Design the catch that sits under the rear edge of a drone's front hatch and lets a spring bolt hold the hatch down. Heights are from the hull's outer skin, lengths from the hatch's rear edge at the bolt, where a notch sets it 30 mm forward.

The hatch's underside lies 1.5 mm above the skin and curves gently with the hull. The bolt comes from behind. It is 34 mm wide, lies from 9 to 16 mm below the skin and reaches 6 mm ahead of the edge. Its upper front corner is cut at 45° over 5.5 mm, so that a closing hatch can push it back. The bolt's fixed housing begins 0.3 mm behind the edge, and the bolt can rise or sink 0.3 mm in it. A tongue at the hatch's front hooks 5 mm under the skin, and the catch must keep the hatch from sliding aft off it.

From 9 mm below the skin, a drip cup leaves room 23 mm forward and down to 21 mm. The hatch's sponge seal, 2 mm thick when free and squeezed to 1.44 mm, pushes up with 25 N in all, partly on this catch. Rain reaches it. Yearly need: 60.

A closed hatch must hang on the bolt with little play, so the catch is a block with a pocket for it. It is powder printed in PA12, which makes the pocket and the curved top together.

The block is 40 mm wide and 24 mm long. Its top follows the hatch with a 0.06 mm bond line, and the whole top is the bonding face. The pocket is 34.8 mm wide and goes 7.5 mm deep, 1.5 mm past the bolt's tip.

Under the bolt is a lip 2.6 mm thick. The bolt can rise 0.3 mm, so with a lip 0.2 mm below it the hatch would lift 0.5 mm before it is held. That is too much: the seal beside the catch would then be 1.94 mm thick and have only 0.06 mm of squeeze left. The lip's upper face is therefore 0.3 mm higher, 15.9 mm below the skin, and at the hatch's closed height it raises the bolt by 0.1 mm. The hatch lifts 0.2 mm, the seal keeps 0.36 mm of squeeze, and the hatch is pressed up to 0.4 mm past its closed height to let the bolt in. As the hatch closes, the same lip meets the bolt's sloped corner and pushes it back. The block ends 18.5 mm below the skin, and its front slopes up, which keeps it inside the drip cup. Its rear face is flush with the hatch's edge and meets the housing after 0.3 mm, so the hatch can't slide aft off its tongue.

The part in build123d (millimetres):

```python
"""Front striker. Bonded under a cover; the bolt enters its pocket, and the latch housing behind it keeps the cover on its tongue."""

import math
from bisect import bisect
from collections import namedtuple
from functools import cache
from itertools import accumulate
from build123d import *

BOND = 0.06  # bond line on a face
BOLT_RISE = 0.3  # the bolt's play upward in its housing
HATCH_LIFT = 0.2  # from the closed height until the risen bolt holds the lip
DRAFT = 1.5
HULL_ROWS = [
    (0, 42, -42, 42, 2, 2, 0),
    (25, 65, -60, 55, 2.3, 2.2, 0),
    (70, 91, -80, 69, 2.6, 2.5, 0),
    (150, 115, -101, 92, 2.9, 2.7, 0),
    (245, 133, -116, 123, 3.1, 2.9, 0),
    (395, 148, -131, 162, 3.1, 3, 0),
    (550, 154, -137, 187, 3.1, 3, 0),
    (700, 154, -140, 196, 2.9, 3, 0),
    (850, 152, -143, 190, 2.8, 3, 0),
    (1100, 143, -144, 168, 2.8, 3, 0),
    (1400, 124, -138, 140, 3, 3, 0),
    (1645, 104, -124, 115, 3.2, 3, 0),
    (1945, 77, -101, 80, 3.2, 3, -6),
    (2195, 50, -80, 37, 2.8, 2.8, -22),
    (2390, 33, -76, -13, 2.5, 3.2, -43),
    (2445, 27, -77, -26, 2.6, 3.4, -48),
    (2482, 20, -73, -37, 2.6, 3.4, -51),
]
SPLIT = 1600
FIREWALL_S = 17
NOSE_FRAME_S = 140
TRAY_FRAME_S = 195
WING_FRAME_S = 668
AFT_FRAME_S = 1470
HULL_STATIONS = (0, 7, FIREWALL_S, 32, 54, 90, NOSE_FRAME_S, TRAY_FRAME_S, 260, 330, 400, 465, 530, 600, WING_FRAME_S, 745, 825, 910, 1000,
                 1090, 1170, 1240, 1315, 1390, AFT_FRAME_S, 1535, SPLIT)
Cover = namedtuple("Cover", "up corners notch gap")
HATCH_GAP = 1.5
FRONT_HATCH = Cover(1, ((62, 154, 130), (116, 174, 38), (131, 327, 1500), (135, 520, 100), (114, 574, 50), (70, 591, 100), (27, 600, 4)), 570, HATCH_GAP)
BOLT_W = 34
BOLT_TOP = -9
BOLT_T = 7
BOLT_TIP = -6


def sin(degrees):
    return math.sin(math.radians(degrees))


def cos(degrees):
    return math.cos(math.radians(degrees))


def atan(slope):
    return math.degrees(math.atan(slope))


def block(x, y, z, place=Location()):
    """A box between limits along the three axes."""
    (x0, x1), (y0, y1), (z0, z1) = sorted(x), sorted(y), sorted(z)
    return place * Solid.make_box(x1 - x0, y1 - y0, z1 - z0, Plane((x0, y0, z0)))


def blend(rows, at):
    """The row at that station, on curves that pass through the given rows and never overshoot them."""
    k = min(max(bisect([row[0] for row in rows], at) - 1, 0), len(rows) - 2)
    steps = [b[0] - a[0] for a, b in zip(rows, rows[1:])]
    t, out = (at - rows[k][0]) / steps[k], [at]
    for i in range(1, len(rows[0])):
        rates = [(b[i] - a[i]) / h for a, b, h in zip(rows, rows[1:], steps)]
        slopes = [rates[0], *(2 * p * q / (p + q) if p * q > 0 else 0 for p, q in zip(rates, rates[1:])), rates[-1]]
        out.append((1 - t) ** 2 * ((1 + 2 * t) * rows[k][i] + t * steps[k] * slopes[k])
                   + t * t * ((3 - 2 * t) * rows[k + 1][i] + (t - 1) * steps[k] * slopes[k + 1]))
    return out


def row_at(rows, at, inset=0):
    """The row at that station of a body that lies `inset` inside the one that the rows describe."""
    row, ahead, behind = (blend(rows, at + step) for step in (0, -0.5, 0.5))
    for i, inward in ((1, -1), (2, 1), (3, -1)):
        row[i] += inward * inset * math.hypot(1, behind[i] - ahead[i])
    return row


def quarter(row, up, side, lift=0):
    """Points at even steps along a quarter of a section, from its widest line to its crown or keel."""
    y, half, bottom, top, above, below, mid = row
    rise, power = (top - mid, above) if up > 0 else (mid - bottom, below)
    lean = min(math.tan(math.radians(DRAFT)) * rise, 0.3 * half)
    turns = [(sin(k * 0.45) ** (2 / power), cos(k * 0.45) ** (2 / power) if k < 200 else 0) for k in range(201)]
    fine = [((half - lean * r) * c, lift + (rise - lift) * r) for r, c in turns]
    run = [0, *accumulate(math.dist(a, b) for a, b in zip(fine, fine[1:]))]
    spots = [fine[0]]
    for k in range(1, 8):
        i = bisect(run, run[-1] * k / 8) - 1
        t = (run[-1] * k / 8 - run[i]) / (run[i + 1] - run[i])
        spots.append([a + (b - a) * t for a, b in zip(fine[i], fine[i + 1])])
    return [Vector(side * x, y, mid + up * z) for x, z in (*spots, fine[-1])]


def curve(points, start, end):
    step = (points[1] - points[0]).length
    return Edge.make_spline(points, [Vector(start).normalized() * step, Vector(end).normalized() * step],
                            parameters=list(range(len(points))), scale=False)


def arch(row, up, lift=0):
    """The upper or lower half of a section's outline, from left to right."""
    lean = math.tan(math.radians(DRAFT))
    return curve(quarter(row, up, 1, lift) + quarter(row, up, -1, lift)[-2::-1], (-lean, 0, up), (-lean, 0, -up))


def lofted(rows):
    return Solid.make_loft([Wire([arch(row, 1), arch(row, -1)]) for row in rows])


@cache
def hull_body(inset=0, stations=HULL_STATIONS):
    return lofted([row_at(HULL_ROWS, s, inset) for s in stations])


def on_hull(station, up):
    """A frame on the hull's crown or keel: y aft along the skin, z out of it."""
    before, here, after = (blend(HULL_ROWS, station + step)[3 if up > 0 else 2] for step in (-1, 0, 1))
    return Pos(0, station, here) * Rot(atan((after - before) / 2), 0, 0) * Rot(0, 90 - 90 * up, 0)


cover = FRONT_HATCH

bottom = BOLT_TOP - BOLT_T
with BuildPart() as striker:
    with BuildSketch(Plane.YZ):
        Polygon((-24, 3), (-24, -3), (-11, bottom - 2.5), (-1.2, bottom - 2.5), (0, BOLT_TOP), (0, 3), align=None)
    extrude(amount=BOLT_W / 2 + 3, both=True)
    add(on_hull(cover.notch, cover.up).inverse() * hull_body(BOND - cover.gap), mode=Mode.INTERSECT)
    add(block((-BOLT_W / 2 - 0.4, BOLT_W / 2 + 0.4), (BOLT_TIP - 1.5, 1), (bottom + BOLT_RISE - HATCH_LIFT, BOLT_TOP + 0.5)), mode=Mode.SUBTRACT)

result = striker.part
```
